Design the sun pinion of a gearhead's output stage. It is joined to the first stage's carrier and must centre itself among its planets. Heights in mm from the lip in that carrier on which it stops.

- Carrier: 23 mm bore up to 26.5, then 24 mm up to 30.3. The joint must have no play at all, yet come apart in a press.
- Four planets: 35 teeth, module 1.25, 12° left-hand, centres at radius 35.78, teeth from 41.5 to 73.5.
- The space around it is 34 in diameter.
- Torque 206 N m, reversing, at up to 1,212 rpm, with 3.3 kN of thrust either way.
- It is wound into the planets blind.
- Flank grinding is bought outside. One per gearhead, 800 a year.

A pitch diameter of 2 x 35.78 − 44.73 = 26.8 mm gives 21 teeth, right-hand to suit the planets.

A key or spline would add play, so the shank is pressed in with 0.06 mm of interference. It stays solid: at 23 mm, 16 x 206,000/(π x 23³) = 86 MPa of shear. The tooth roots measure 23.7 mm, slightly more than the shank, so the hob runs out over it without cutting in.

The sun is 16MnCr5, turned from bar, hobbed, case-hardened all over and ground on its shank; the flanks are ground outside. From shank to full tooth height the blank rises on a cone, which avoids a sharp step.

The teeth reach 1.5 mm past the planets, so the whole face stays in mesh as the sun finds its place. A 1 mm chamfer at the tip leads it in.

The model, in CadQuery:

```python
"""Output sun. It stands on z = 0, the lip in the carrier; the heights in the constants count from the gearhead's motor face, 90.5 mm below that lip."""

import math
import cadquery as cq

Z_FRONT = 169  # back of the front cup
Z_REAR = 127  # back of the rear cup
CAGE_ROOM = 5  # kept free behind each cup, where the bearing's cage stands out
Z_RING = Z_FRONT - CAGE_ROOM  # top of the output ring teeth
SUN_FIT = 0.06  # interference of the output sun in the intermediate carrier: it holds 500 N m, without play
HELIX, PRESSURE_ANGLE = 12, 20  # helix: + is right-handed
MODULE, TEETH = 1.25, 21
Z_OUTPUT = Z_REAR + CAGE_ROOM
LEAD_IN = 1

pitch_d = MODULE * TEETH / math.cos(math.radians(HELIX))
tip_d = pitch_d + 2 * MODULE


def twist(rise):
    """Degrees by which the teeth wind over that height."""
    return math.degrees(2 * rise * math.tan(math.radians(HELIX)) / pitch_d)


SUN_SHANK_D, Z_SUN, Z_SUN_TOP = 23, 90.5, Z_RING + 1.5  # the solid shank sees 86 MPa of shear at full torque
Z_SUN_TEETH = Z_OUTPUT - 6  # the teeth rise from the shank on a cone


def flank():
    """Radius and half angle along the involute of one tooth."""
    radius = pitch_d / 2
    pressure = math.atan(math.tan(math.radians(PRESSURE_ANGLE)) / math.cos(math.radians(HELIX)))
    base = radius * math.cos(pressure)
    half = math.pi / 2 / TEETH + math.tan(pressure) - pressure
    low, high = max(base, radius - 1.25 * MODULE), radius + 1.25 * MODULE
    rolls = [math.sqrt((r / base) ** 2 - 1) for r in (low, high)]
    rolls = [rolls[0] + (rolls[1] - rolls[0]) * k / 5 for k in range(6)]
    return [(base * math.hypot(1, t), math.degrees(half - t + math.atan(t))) for t in rolls]


def teeth(z, height, turned=0):
    """A toothed prism from z upward, wound to the helix, with a tooth on +x before it is turned. Its tips stand over the blank."""
    side, step = flank(), 360 / TEETH
    root = pitch_d / 2 - 1.25 * MODULE

    def at(r, angle):
        a = math.radians(angle + turned)
        return r * math.cos(a), r * math.sin(a)

    outline = cq.Workplane("XY", origin=(0, 0, z)).moveTo(*at(side[0][0], -side[0][1]))
    for k in range(TEETH):
        middle = k * step
        rising = [at(r, middle - angle) for r, angle in side]
        falling = [at(r, middle + angle) for r, angle in side[::-1]]
        outline = (
            outline.spline(rising[1:], includeCurrent=True)
            .lineTo(*falling[0])
            .spline(falling[1:], includeCurrent=True)
            .lineTo(*at(root, middle + side[0][1]))
            .lineTo(*at(root, middle + step - side[0][1]))
            .lineTo(*at(side[0][0], middle + step - side[0][1]))
        )
    return outline.close().twistExtrude(height, twist(height))


def gaps(z, height):
    """What the hob takes from a blank between z and z + height."""
    return (
        cq.Workplane("XY", origin=(0, 0, z))
        .circle(tip_d / 2 + 2)
        .extrude(height)
        .cut(teeth(z - 1, height + 2, turned=twist(-1)))
    )


shank_r, tip_r = (SUN_SHANK_D + SUN_FIT) / 2, tip_d / 2
blank = (
    cq.Workplane("XZ")
    .polyline([
        (0, 0),
        (shank_r, 0),
        (shank_r, Z_SUN_TEETH - Z_SUN),
        (tip_r, Z_OUTPUT - 1 - Z_SUN),
        (tip_r, Z_SUN_TOP - Z_SUN),
        (0, Z_SUN_TOP - Z_SUN),
    ])
    .close()
    .revolve(360, (0, 0, 0), (0, 1, 0))
    .faces("<Z").edges().chamfer(1)
    .faces(">Z").edges().chamfer(LEAD_IN)
)
sun = blank.cut(gaps(Z_SUN_TEETH - Z_SUN, Z_SUN_TOP - Z_SUN_TEETH))

result = sun
```
